A plastic waste tank stands loose in a tray inside a laboratory machine. This part keeps it there, and a technician takes it off to lift the tank out to the rear. y runs from the machine's front, z from the bench; widths are from the part's middle.

- A groove 32 mm wide runs over the tank's top and sides. Its floor is at z 130.5 on top and at y 273 on the front.
- The tank's rear is at y 404. The case's rear strip has its inner face at y 429 and ends at z 62. The tray's rear rim, with its inner face at y 408, stops the tank from sliding back.
- Two M3 screws come through that strip from outside, 9 mm to each side, at z 36.
- The machine is carried only with the tank pumped down. Tank and remaining water then weigh about 1 kg, and the case may tilt by 30°.
- Waste water and solvent may drip on it.
- 120 a year.

The strap has to hold from the rear alone, because nobody can reach the tank's front. I fold it from one strip of 1.5 mm DC01 steel, 30 mm wide, laser cut and zinc plated.

It rises from the case's rear strip, runs forward in the groove at z 130.5, and hooks 18 mm down over the front. The groove keeps it from slipping sideways, with 1 mm on each side. The hook stands 1.5 mm clear of the tank, so the strap drops on without force. Two holes take press-in M3 nuts, and both screws come out from outside.

Tilted by 30°, the 1 kg tank pulls on the hook with 5 N. At a 95 mm lever that bends the upright at its nut holes: 475 N mm on 8.1 mm³ is 59 MPa. This holds for a drained tank only. A full one would pull several times as hard and bend the strap.

The model, in FreeCAD:

```python
"""Tank strap. Screwed to the case's rear strip; it lies in the tank's groove and hooks over its front.

x runs from the machine's middle, so the strap's own middle lies at x -155.
"""

import math
import FreeCAD as App
import Part
from FreeCAD import Vector

D = 430
THIN, THICK = 1, 1.5  # the case's rear strip and the tray; the case's base and this strap. Each is bent at an inside radius of its thickness
FOOT_H = 25
FLOOR = FOOT_H + THICK  # top of the case's base, on which the tray stands
CLINCH_M3 = 4.2
TANK_AT = (-136, 337)
TANK_SIZE = (334, 134, 106)
TANK_TOP = FLOOR + THIN + TANK_SIZE[2]
STRAP_X = -155
STRAP_W = 30
STRAP_SUNK = 3
STRAP_HOOK = 18
STRAP_SCREW_Z = 36
STRAP_PITCH = 18
X = Vector(1, 0, 0)
Y = Vector(0, 1, 0)


def stations(count, pitch):
    return [(k - (count - 1) / 2) * pitch for k in range(count)]


def folded(x, points, t, r=None):
    """The section of a bent sheet: one face runs through points, the metal lies to the left, each bend has the inside radius r."""
    r, path = r or t, [Vector(x, *p) for p in points]
    ways = [(b - a).normalize() for a, b in zip(path, path[1:])]
    edges, ends = [], []
    for off in (0, t):
        at = first = path[0] + X.cross(ways[0]) * off
        for corner, a, b in zip(path[1:], ways, ways[1:]):
            turn = math.copysign(1, a.cross(b).x)
            radius = r + t if turn > 0 else r
            centre = corner - a * (radius * math.tan(a.getAngle(b) / 2)) + X.cross(a) * (turn * radius)
            arc = [centre - X.cross(w) * (turn * radius - off) for w in (a, (a + b).normalize(), b)]
            edges += [Part.LineSegment(at, arc[0]).toShape(), Part.Arc(*arc).toShape()]
            at = arc[2]
        last = path[-1] + X.cross(ways[-1]) * off
        edges.append(Part.LineSegment(at, last).toShape())
        ends.append((first, last))
    edges += [Part.LineSegment(a, b).toShape() for a, b in zip(*ends)]
    return Part.Face(Part.Wire(Part.sortEdges(edges)[0]))


def holes(places, d, depth=2 * THICK):
    """Holes that run from each place along -y."""
    return [Part.makeCylinder(d / 2, depth + 0.1, at - Y * depth, Y) for at in places]


STRAP_FIX = [Vector(STRAP_X + x, D, STRAP_SCREW_Z) for x in stations(2, STRAP_PITCH)]

top, front = TANK_TOP - STRAP_SUNK + THICK, TANK_AT[1] - TANK_SIZE[1] / 2 + STRAP_SUNK - 2 * THICK
section = folded(STRAP_X - STRAP_W / 2, [(D - THIN, STRAP_SCREW_Z - 6), (D - THIN, top), (front, top), (front, top - STRAP_HOOK)], THICK)
strap = section.extrude(X * STRAP_W)
strap = strap.cut(holes(STRAP_FIX, CLINCH_M3))

result = strap
Part.show(result)
```
